Rear axle for a toy car drive, 100,000 a year. Take y from the vehicle's middle, positive left.

Two closed plastic bearings span 17.1 to 20 mm on each side. A plastic gear, hub 4.8 mm across, sits at y 11 to 16.7 and must turn with the axle. So must the right wheel, whose blind bore runs from y −20 to −26.5. The left wheel turns freely on the axle; a coil spring, 4.4 mm outside and 3.4 mm long when fitted, pushes it inward from y 27 with 2 N. The axle must hold that spring, inside a 6.2 mm pocket that ends at y 27.9.

All bores will be made to suit your diameters. The axle can only go in from the left, with the gear already in place. Tyres are centred at y ±24, with up to 50 N on either one. Drive torque is 13 N mm at most.

Entry from the left decides the shape: no seat may be thicker than the one before it. The axle is 3 mm through the free wheel and left bearing, 2.5 mm from the gear to the right bearing, and 2 mm in the driven wheel. The tip so enters the gear's bore freely, and the 2.5 mm length is then pressed through it. The step at y 16.7 stops against the gear and sets its position.

A 5.6 x 0.9 mm head holds the spring and ends flush with the pocket. Headed, stepped steel suits cold heading, which needs no turning at this volume. Knurls under gear and driven wheel carry the torque.

The 2 mm end is the weak section. It begins 3.8 mm inside the tyre's middle, so 50 N gives 190 N mm and 190 / 0.785 = 242 MPa. That relies on the strength which cold working gives low-carbon steel, so samples must be load tested. Length under the head is 53.5 mm.

The part in build123d (millimetres):

```python
"""Axle, along z from its right tip to its head at the left; z = 0 lies at the vehicle's y -26.5."""

from build123d import *

LEAD_IN = 0.3
AXLE_TIP_D, AXLE_D, AXLE_NECK_D, AXLE_HEAD, AXLE_FROM, AXLE_TO = 2, 2.5, 3, (5.6, 0.9), -26.5, 27
BEARING_Y = (17.1, 20)
AXLE_GEAR_Y = (11, 13.4, 16.2, 16.7)


def turned(points):
    """Revolves an outline of (radius, z) about z; a third number rounds that corner."""
    with BuildSketch(Plane.XZ, mode=Mode.PRIVATE) as section:
        with BuildLine():
            Polyline(*[corner[:2] for corner in points], close=True)
        make_face()
        for r, z, radius in (corner for corner in points if len(corner) == 3):
            fillet(section.vertices().sort_by_distance((r, z, 0))[0], radius)
    return Solid.revolve(section.sketch.face(), 360, Axis.Z)


def shaft_outline(d, length, head, steps=()):
    """A headed pin, pointed at z = 0. At each step (z, diameter, length of its cone) it grows thicker."""
    r, point = d / 2, min(LEAD_IN, d / 8)
    outline = [(0, 0), (r - point, 0), (r, point)]
    for z, thicker, cone in steps:
        outline += [(r, z), (r := thicker / 2, z + cone)]
    rim, top = head[0] / 2, length + head[1]
    return [*outline, (r, length), (rim, length), (rim, top - point), (rim - point, top), (0, top)]


AXLE = shaft_outline(AXLE_TIP_D, AXLE_TO - AXLE_FROM, AXLE_HEAD, [(-BEARING_Y[1] - 0.2 - AXLE_FROM, AXLE_D, 0.5), (AXLE_GEAR_Y[3] - AXLE_FROM, AXLE_NECK_D, 0)])

with BuildPart() as axle:  # knurled under the driven wheel and the gear
    add(turned(AXLE))

result = axle.part
```
